Inside a robot wrist, a short shaft on the tilt axis carries the tool axis's drive from a belt pulley to a mitre gear, at up to about 3,320 rpm and 0.7 N m before losses. All distances count from the point where tilt and tool axes cross: the gear (10 mm bore, 3 mm key) ends at 28 mm and has a 0.5 mm shim behind it, two 15 × 28 × 7 ball bearings start at 31 and 53 mm, a 2 mm washer follows the second, and the pulley (14 mm bore, 5 mm key) occupies 62 to 84 mm. Gear and bearings must be replaceable; 1,200 shafts a year.

Strength does not set the size: 0.7 N m gives under 8 MPa of shear in the 10 mm end, even at its keyseat. The bores of gear, bearings and pulley do.

The shaft is turned from C45, 68 mm long, with the gear's seat and the bearing journal ground. An 18 mm collar, 2.5 mm wide, separates the two ends. The shim and gear stop against one side of it and the first bearing against the other. From there, but for a grinding groove, the shaft only gets thinner, 15 mm and then 14 mm, so both bearings are pressed on, and washer and pulley slide on, from the belt end.

The journal ends inside the washer, which lets the pulley clamp the washer and not the step. Both keyseats lie on the same side, so they are milled in one clamping.

Grinding can't leave a sharp corner beside the collar. A wheel radius of 0.2 mm there would hold the shim, with its 0.055 mm of play round the seat, about 0.06 mm off the collar. So the gear's seat and the journal each have a groove beside the collar, 1 mm wide and 0.2 mm deep, in which the wheel runs out.

CAD program (build123d, mm):

```python
"""Cross shaft."""

from functools import cache
from types import SimpleNamespace as Sizes
from build123d import *

LEAD = 0.5  # lead-in chamfer of bores and spigots
PILOT_PLAY = 0.03
SNUG = 0.006
SLIP = 0.01
SMALL_MOTOR = Sizes(flange=60, corner=6, foot=7, spigot=(50, 3), pcd=70, screw=5, body=54, across=62, cap=(None, 76), length=108, shaft=(14, 30), key=(5, 18),
                    rotor=26, stack=(16, 50), seal=None)
SHAFT_BEARING = (15, 28, 7)
SHAFT_BEARINGS_AT = (31, 53)
MITRE = Sizes(module=1.5, teeth=20, face=6, back=28, hub=24, bore=10, screw_at=23)  # in grease between sealed bearings
GEAR_SHIM = (10.1, 16, 0.5)  # DIN 988, behind each gear; picked from 0.1 to 1 for a backlash of 0.08 to 0.15 and a contact in the middle of the teeth
GEAR_KEY, GEAR_SHOULDER = Sizes(wide=3, long=10, at=21.5, seat=1.8, hub=1.4), MITRE.back + GEAR_SHIM[2]  # DIN 6885, with the depths of both keyways
CROSS_SHAFT = Sizes(collar=18, start=14, end=82, key=(5, 14), key_at=72, seat=3, shim=(21, 2),
                    groove=(1, 0.2))  # on both sides of the collar, wide and deep, where the grinding wheel runs out


def outline(points):
    """A face with corners (u, v), or (u, v, radius) where they are rounded."""
    with BuildSketch() as shape:
        Polygon(*[p[:2] for p in points], align=None)
        for u, v, radius in (p for p in points if len(p) > 2):
            fillet(shape.vertices().sort_by_distance((u, v, 0))[0], radius)
    return shape.sketch


def turned(points, plane=Plane.XY):
    """The outline (radius, height) revolved about the plane's normal."""
    with BuildPart() as part:
        revolve(Plane.XZ * outline(points), Axis.Z)
    return plane.location * part.part


def cut(*tools):
    """Takes solids, or lists of them, from the part that is being built."""
    add([solid for tool in tools for solid in (tool if isinstance(tool, list) else [tool])], mode=Mode.SUBTRACT)


def gear_key_seat():
    """The floor of the keyseat for a mitre gear; the cone's apex is the origin."""
    return Plane((MITRE.bore / 2 - GEAR_KEY.seat, 0, GEAR_KEY.at), (0, 0, 1), (1, 0, 0))


def cross_shaft_profile():
    """Radius and height; z runs along the tilt axis toward the pulley, from the point where the tool axis crosses it."""
    s, gear, journal, end = CROSS_SHAFT, (MITRE.bore - SLIP) / 2, (SHAFT_BEARING[0] + SNUG) / 2, (SMALL_MOTOR.shaft[0] - PILOT_PLAY) / 2
    step, (wide, deep) = SHAFT_BEARINGS_AT[1] + SHAFT_BEARING[2] + s.shim[1] - LEAD, s.groove
    return [(0, s.start), (gear - LEAD, s.start), (gear, s.start + LEAD), (gear, GEAR_SHOULDER - wide), (gear - deep, GEAR_SHOULDER - wide),
            (gear - deep, GEAR_SHOULDER), (s.collar / 2, GEAR_SHOULDER), (s.collar / 2, SHAFT_BEARINGS_AT[0]),
            (journal - deep, SHAFT_BEARINGS_AT[0]), (journal - deep, SHAFT_BEARINGS_AT[0] + wide), (journal, SHAFT_BEARINGS_AT[0] + wide),
            (journal, step - LEAD), (end, step), (end, s.end - LEAD), (end - LEAD, s.end), (0, s.end)]


def key_seat():
    return Plane((SMALL_MOTOR.shaft[0] / 2 - CROSS_SHAFT.seat, 0, CROSS_SHAFT.key_at), (0, 0, 1), (1, 0, 0))


@cache
def make_key(wide, long):
    """DIN 6885 A."""
    with BuildPart() as key:
        with BuildSketch():
            SlotOverall(long, wide)
        extrude(amount=wide)
    return key.part


s = CROSS_SHAFT
with BuildPart() as shaft:
    add(turned(cross_shaft_profile()))
    cut(gear_key_seat().location * make_key(GEAR_KEY.wide, GEAR_KEY.long))
    with BuildSketch(key_seat()):
        SlotOverall(s.key[1], s.key[0])
    extrude(amount=s.seat + 1, mode=Mode.SUBTRACT)

result = shaft.part
```
